Picking up an M2 pan-head screw (4.0 mm head) by 0.8 bar of vacuum and steadying it until the bit engages is the work of this sliding piece. It runs in a 5.5 mm guide 12 mm long and rests on that guide's upper shoulder, the datum, in a 9.2 mm chamber whose roof is 13 mm higher. On contact it must slide up 6 mm against a spring of 7.6 mm outside diameter and 0.5 mm wire. The bit is 2.5 mm thick, with its point 45 mm below the datum; its 4 mm shank begins above the chamber. 300 a year, indoors, with constant rubbing and knocks from screws.

Everything here is round and concentric, and the mouth meets steel screws all day, so it is turned from free-cutting stainless bar.

The mouth has a pocket 4.1 mm wide and 1.2 mm deep. The screw's head lies on its floor, 0.8 mm under the bit's point, so the bit touches only when the tip slides back. The 3.4 mm bore behind leaves air space round the bit. Vacuum on its 9.1 mm² holds the head with about 0.7 N, ample for a screw of this size.

The tube is 5.47 mm in diameter, 0.03 mm under its guide. A collar of 8.8 mm stops it on the shoulder, and a 6.2 mm pilot centres the spring. The top ends 7 mm above the shoulder, which leaves exactly the 6 mm of travel.

At 54 mm long, the piece is drilled from both ends. The upper bore is 4 mm, which eases the air's way and shortens the small drill's work.

CAD program (CadQuery, mm):

```python
"""Nozzle tip, mouth down; the guide's upper shoulder, the datum, lies at z = 295."""

import cadquery as cq

NOZZLE_Z, NOZZLE_SEAT, NOZZLE_TIP_Z, NOZZLE_TRAVEL = (283, 299, 308, 324), 295, 248, 6
TIP_R, TIP_STEP = (1.7, 2.735, 4.4, 3.1), (2, NOZZLE_TIP_Z + 24)  # the tip's bore, tube, collar and spring pilot; above the step its bore is wider
HEAD_POCKET = (2.05, 1.2)

low, top, (bore, tube, collar, pilot) = NOZZLE_TIP_Z, NOZZLE_Z[2] - NOZZLE_TRAVEL, TIP_R
(pocket, deep), (wide, step) = HEAD_POCKET, TIP_STEP

tip = (
    cq.Workplane("XZ")
    .polyline([
        (bore, low + deep), (pocket, low + deep), (pocket, low + 0.35), (pocket + 0.2, low),
        (tube - 0.15, low), (tube, low + 0.6), (tube, NOZZLE_SEAT), (collar, NOZZLE_SEAT),
        (collar, NOZZLE_SEAT + 2), (pilot, NOZZLE_SEAT + 2), (pilot, top), (wide, top),
        (wide, step), (bore, step - 0.1),
    ])
    .close()
    .revolve(360, (0, 0, 0), (0, 1, 0))
)

result = tip
```
